- Job: front wall of a planet carrier, with legs that reach back to the rear wall. 150,000 a year.
- Datum: the shaft's front tip, in mm. Room: from 135 back, under 130 across.
- Rear wall: four lugs midway between the pins, with a spigot 114.9 h8 from 169 to 171 and a face at 171. The joint is permanent.
- Four pins, 20 h5, at 90 degrees on a 45.5 radius, with front ends at 140.5.
- A washer 32.5 across bears at 145.1 round each pin. Its 4 x 1 tab reaches 3.2 deep, 31.7 out from the shaft's axis along the pin's radius and 13.8 to the side.
- Pinions, 48.2 over the tips, go in from outside and stand out past the rim.
- A sun gear, 48.4 across, enters from the front.
- Each pin pushes sideways with 1.9 kN in low gear, or outward with 3.5 kN at 6,000 rpm.
- Oil has to drain; 6,000 rpm, up to 120 °C.

A cup drawn from 5 mm S355 plate gives the wall and all four legs in one weldable piece, with the openings pierced. The legs leave the floor along straight bends, R4 inside.

Windows 54 mm wide clear the pinions by 2.9 mm a side and leave legs about 40 mm across. Their ends are turned to a 115 mm register, 2.2 deep, which fits over the spigot and leaves 3.6 mm of wall to weld. Four such welds see about 10 MPa in shear and at most 46 in bending.

The 57.5 mm opening passes the sun with 4.5 mm a side and still ends 0.5 mm short of the washers. A cut 0.3 mm deep and 35 across makes each washer seat flat after drawing. Tab holes are blind, 3.5 deep. The pin bores are finished after welding, so the weld can't move them; about 3.9 mm of seat carries at most 45 MPa. Holes in the floor and legs drain the oil.

The model, in FreeCAD:

```python
"""Cage."""

from math import cos, radians, sin, tan
import FreeCAD as App
import Part
from FreeCAD import Vector

CARRIER_D, PINIONS, PIN_CIRCLE_R = 123.55, 4, 45.5
CAGE_Z = 140.4
PLATE = 5
WELD_Z = 171
FLANGE_Z = 179.6
SPOT_D, SPOT_DEPTH = 35, 0.3  # seat of the bronze washer; it leaves 0.5 of end float, of which the weld draws in 0.1
WALL_Z = CAGE_Z + PLATE - SPOT_DEPTH
WINDOW_W, WINDOW_R = 54, 4
SEAM_W, SEAM_DEPTH = 3.4, 0.25  # track of the electron beam weld
REGISTER_D = 115
REGISTER_L = 2.2
OPENING_D, DRAIN_D, DRAIN_R = 57.5, 10, 41
LEG_FOOT_R, LEG_SLOPE, BEND_R, EDGE_R = 57.5, 18, 4, 1  # a leg leaves the plate along a straight bend
LEG_HOLE_Z, LEG_HOLE_L, LEG_HOLE_W = 157, 12.5, 10
LEG_SINK_Z, LEG_SINK_D, LEG_SINK_TIP = 154.3, 11.5, 6  # chamfer round the front end of that hole
PIN_BORE, PIN_BORE_CHAMFER = 20, 0.8  # H7, reamed in line through both walls after all welds, located on the journals
TAB_R = 19.5
TAB_ANGLE = 135
TAB_HOLE_D, TAB_HOLE_DEPTH = 6, 3.5
TAB_X = PIN_CIRCLE_R + TAB_R * cos(radians(TAB_ANGLE))
TAB_Y = TAB_R * sin(radians(TAB_ANGLE))
RIM_R, SEAM_D = CARRIER_D / 2, CARRIER_D - 2 * SEAM_DEPTH
PIN_ANGLES = [360 * i / PINIONS for i in range(PINIONS)]
LEG_ANGLES = [a + 180 / PINIONS for a in PIN_ANGLES]
ORIGIN, X, Y, Z = Vector(0, 0, 0), Vector(1, 0, 0), Vector(0, 1, 0), Vector(0, 0, 1)


def turned(outline):
    """Revolves an outline of (diameter, z) corners about Z."""
    corners = [Vector(d / 2, 0, z) for d, z in outline]
    return Part.Face(Part.makePolygon(corners + corners[:1])).revolve(ORIGIN, Z, 360)


def window():
    """The room in which the first pinion stands."""
    box = Part.makeBox(
        24, WINDOW_W, FLANGE_Z - CAGE_Z - PLATE, Vector(RIM_R + 5 - 24, -WINDOW_W / 2, CAGE_Z + PLATE)
    )
    return box.makeFillet(WINDOW_R, [e for e in box.Edges if e.BoundBox.XLength > 1])


def round_bottom(shape, radius):
    """Fillets the edges of the lowest face."""
    bottom = min(shape.Faces, key=lambda f: f.CenterOfMass.z)
    return shape.makeFillet(radius, bottom.Edges)


def cup(inset):
    """The pressed cup's outer face (inset 0) or inner face (inset PLATE), filled."""
    floor, depth = CAGE_Z + inset, WELD_Z - CAGE_Z + 10
    foot = LEG_FOOT_R - inset * tan(radians(45 - LEG_SLOPE / 2))
    top = foot + depth * tan(radians(LEG_SLOPE))
    drum = round_bottom(Part.makeCylinder(RIM_R - inset, depth, Vector(0, 0, floor)), EDGE_R)
    drum = drum.rotated(ORIGIN, Z, LEG_ANGLES[0] / 2)  # keeps the seam line off the rounded rim
    legs = Part.makeWedge(-foot, floor, -foot, -top, -top, foot, floor + depth, foot, top, top)
    legs = legs.rotated(ORIGIN, X, 90).rotated(ORIGIN, Z, LEG_ANGLES[0])
    return round_bottom(legs, BEND_R + PLATE - inset).common(drum)


def leg_end():
    """Turned outline of the legs, from the outside round to the register."""
    return [(CARRIER_D + 1, WELD_Z - SEAM_W / 2 - 0.5), (SEAM_D, WELD_Z - SEAM_W / 2 + SEAM_DEPTH),
            (SEAM_D, WELD_Z), (REGISTER_D + 0.8, WELD_Z), (REGISTER_D, WELD_Z - 0.4), (REGISTER_D, WELD_Z - REGISTER_L)]


cage = (
    cup(0)
    .cut(cup(PLATE))
    .common(
        turned([(OPENING_D, CAGE_Z - 1), (CARRIER_D + 1, CAGE_Z - 1), *leg_end(), (OPENING_D, WELD_Z - REGISTER_L)])
    )
)

room = window()
spot = Part.makeCylinder(SPOT_D / 2, 1, Vector(PIN_CIRCLE_R, 0, WALL_Z))
tab_hole = Part.makeCylinder(TAB_HOLE_D / 2, TAB_HOLE_DEPTH + 1, Vector(TAB_X, -TAB_Y, WALL_Z - TAB_HOLE_DEPTH))
pin_bore = Part.makeCylinder(PIN_BORE / 2, PLATE, Vector(PIN_CIRCLE_R, 0, CAGE_Z))
pin_chamfer = Part.makeCone(
    PIN_BORE / 2 + PIN_BORE_CHAMFER, PIN_BORE / 2, PIN_BORE_CHAMFER, Vector(PIN_CIRCLE_R, 0, CAGE_Z)
)
for angle in PIN_ANGLES:
    for tool in (room, spot, tab_hole, pin_bore, pin_chamfer):
        cage = cage.cut(tool.rotated(ORIGIN, Z, angle))

drain = Part.makeCylinder(DRAIN_D / 2, PLATE + 1, Vector(DRAIN_R, 0, CAGE_Z))

slot_x, slot_r = RIM_R - 2 * PLATE, LEG_HOLE_W / 2
slot_top = LEG_HOLE_Z + LEG_HOLE_L / 2 - slot_r
slot_bottom = LEG_HOLE_Z - LEG_HOLE_L / 2 + slot_r
a, b = Vector(slot_x, -slot_r, slot_top), Vector(slot_x, slot_r, slot_top)
c, d = Vector(slot_x, slot_r, slot_bottom), Vector(slot_x, -slot_r, slot_bottom)
slot = Part.Wire([
    Part.Arc(a, Vector(slot_x, 0, slot_top + slot_r), b).toShape(),
    Part.LineSegment(b, c).toShape(),
    Part.Arc(c, Vector(slot_x, 0, slot_bottom - slot_r), d).toShape(),
    Part.LineSegment(d, a).toShape(),
])
leg_hole = Part.Face(slot).extrude(Vector(4 * PLATE, 0, 0))
leg_sink = (
    Part.makeCone(LEG_SINK_D / 2, LEG_SINK_TIP / 2, (LEG_SINK_D - LEG_SINK_TIP) / 2)
    .rotated(ORIGIN, Y, -90)
    .translated(Vector(RIM_R, 0, LEG_SINK_Z))
)
for angle in LEG_ANGLES:
    for tool in (drain, leg_hole, leg_sink):
        cage = cage.cut(tool.rotated(ORIGIN, Z, angle))

result = cage.removeSplitter()
Part.show(result)
```
